The belt at our robot's wrist has a guard above it but none below. Design the lower one, which fixes to the wrist hub's underside and turns with it, 75 degrees each way against the upper link.

The hub's underside is the datum. It measures 45.4 mm over the tooth tips and has three M2 threads equally spaced on a 35 mm circle. In its middle sits a bearing of 26 mm outside diameter, flush with the face; leave that uncovered. The belt is 0.8 mm thick outside the tips.

Two things limit the room: the foot of the wrist post, 40 mm wide, whose top stands still 2 mm below the datum, and the link's inner wall, at 27 mm radius. The only load is the belt's light sideways push. The belt is polyurethane, and its dust would fall near clean masks. 200 a year.

Only 2 mm separates the hub from the post's foot, so this is a flat ring. At 1.5 mm it runs 0.5 mm clear of the foot.

That thickness also just takes the screws: an M2 countersink is 1.24 mm deep, so the heads lie flush. Any head standing out by more than 0.5 mm would scrape the foot.

The belt's back lies at 45.4 + 1.6 = 47 mm diameter. An outside of 50 mm therefore covers its edge with 1.5 mm to spare, and leaves 2 mm to the link's wall. The 27 mm bore passes round the 26 mm bearing.

Being a separate piece, it leaves the hub's tooth grooves open at this end for cutting.

A ring with three holes is quickest laser-cut from sheet, with the countersinks added after. Stainless 304 stays stiff at this thickness and wears little under the belt's edge. Tumbling takes off the cut burr, which would otherwise shave the belt; then it is passivated.

The part in FreeCAD (millimetres):

```python
"""Wrist flange."""

import math

import FreeCAD as App
import Part
from FreeCAD import Vector

BELT_FLANGE = (2.5, 1.5)
WRIST_FLANGE, WRIST_FLANGE_CIRCLE = (50, 27), 35  # under the upper belt
CLEAR = {2: 2.4, 2.5: 2.9, 3: 3.4, 4: 4.5, 5: 5.5, 8: 9}
SCREW_D, SCREW_LENGTH = 2, 6


def ring(circle, count, start=0, z=0):
    angles = [math.radians(start + 360 * k / count) for k in range(count)]
    return [Vector(circle / 2 * math.cos(a), circle / 2 * math.sin(a), z) for a in angles]


def drill(shape, d, length, places):
    """Clearance holes, countersunk for sunk heads. Each place is the middle of a head's flat outer face, with the shank along +z."""
    tools = []
    for place in places:
        tools.append(Part.makeCylinder(CLEAR[d] / 2, length, place))
        tools.append(Part.makeCone(1.12 * d, d / 2, 0.62 * d, place))
    return shape.cut(tools)


bottom = Vector(0, 0, -BELT_FLANGE[1])
flange = Part.makeCylinder(WRIST_FLANGE[0] / 2, BELT_FLANGE[1], bottom)
flange = flange.cut(Part.makeCylinder(WRIST_FLANGE[1] / 2, BELT_FLANGE[1], bottom))
flange = drill(flange, SCREW_D, SCREW_LENGTH, ring(WRIST_FLANGE_CIRCLE, 3, 60, -BELT_FLANGE[1]))

result = flange.removeSplitter()
Part.show(result)
```
